Each of the two tails on a toy racer ends in an exhaust pipe, 60,000 a year, that meets the floor first when the vehicle rears up. It plugs by hand into a cross-shaped socket, 4.76 mm across with 1.8 mm arms and 8 mm deep; from the socket's mouth it may reach out 30 mm, so as to stay within the tracks' length, and until the tail folds away the floor can press its end sideways with the full 8.8 N of the vehicle.

The worst place is the root of the plug, not the pipe. With the pipe 23 mm long, bending there is 8.8 × 23 = 202 N·mm. A 4.8 mm cross, its arms rounded at their ends, has a section modulus of 7.2 mm³, so it sees 28 N/mm². Acetal takes that and springs back, and pipe and plug can be one moulding.

The plug is 7.4 mm long, which leaves the gate mark clear of the socket's floor. Collars of 9.2 mm with a groove between them give the look of a clamped pipe and spread the load where the pipe begins. Beyond them it is 6.8 mm across.

A bore of 4 mm, slightly wider at the mouth, makes it read as an exhaust and keeps the walls from sinking. The mouth is rounded for small hands. The piece lies in the parting face, and one slide forms the bore.

The part in FreeCAD (millimetres):

```python
"""Exhaust."""

import math
import FreeCAD as App
import Part
from FreeCAD import Vector

GRID = 8
AXLE_D = 4.8
AXLE = (AXLE_D, 1.84)
GATE_ROOM = 0.5  # an axle is short by this at its gate, so that the vestige clears the floor of a socket
END_PLAY = 0.1  # by which each face stays inside its cell of the grid


def turned_part(profile):
    """A round solid about z from a profile of (radius, z). A third number is the radius with which that corner is rounded."""
    points = [Vector(corner[0], 0, corner[1]) for corner in profile]
    edges = []
    last = points[-1]  # the profile starts and ends with a sharp corner on the axis
    for i, corner in enumerate(profile):
        p = points[i]
        if len(corner) < 3:
            edges.append(Part.LineSegment(last, p).toShape())
            last = p
            continue
        blend = corner[2]
        back = (points[i - 1] - p).normalize()
        ahead = (points[i + 1] - p).normalize()
        half = back.getAngle(ahead) / 2
        inward = (back + ahead).normalize()
        start = p + back * (blend / math.tan(half))
        end = p + ahead * (blend / math.tan(half))
        middle = p + inward * (blend / math.sin(half) - blend)
        edges.append(Part.LineSegment(last, start).toShape())
        edges.append(Part.Arc(start, middle, end).toShape())
        last = end
    section = Part.Face(Part.Wire(edges))
    return section.revolve(Vector(0, 0, 0), Vector(0, 0, 1), 360)


def axle_end(holes):
    """The lower half of a cross axle, up to z = 0."""
    top = GRID * holes / 2 - END_PLAY
    foot = GATE_ROOM - top
    diameter, arm = AXLE
    r = diameter / 2
    bar = Part.makeBox(diameter, arm, -foot, Vector(-r, -arm / 2, foot))
    bar = bar.fuse(Part.makeBox(arm, diameter, -foot, Vector(-arm / 2, -r, foot))).removeSplitter()
    envelope = turned_part([(0, foot), (2, foot), (r, foot + r - 2), (r, 0), (0, 0)])  # lead-in
    # the seam of the round faces goes between the arms
    return bar.common(envelope.rotated(Vector(0, 0, 0), Vector(0, 0, 1), 45))


EXHAUST_L, EXHAUST_BORE = 23, 4

collars = [(4.5, 0, 0.7), (4.6, 2.6, 0.5), (4, 3), (4, 4.4), (4.6, 4.8, 0.5), (4.6, 7, 0.8), (3.4, 7.6, 0.6)]
pipe = turned_part([(0, 0), *collars, (3.4, EXHAUST_L, 0.7), (EXHAUST_BORE / 2 + 0.25, EXHAUST_L), (EXHAUST_BORE / 2, 1.6), (0, 1.6)])

result = pipe.fuse(axle_end(2)).removeSplitter()
Part.show(result)
```
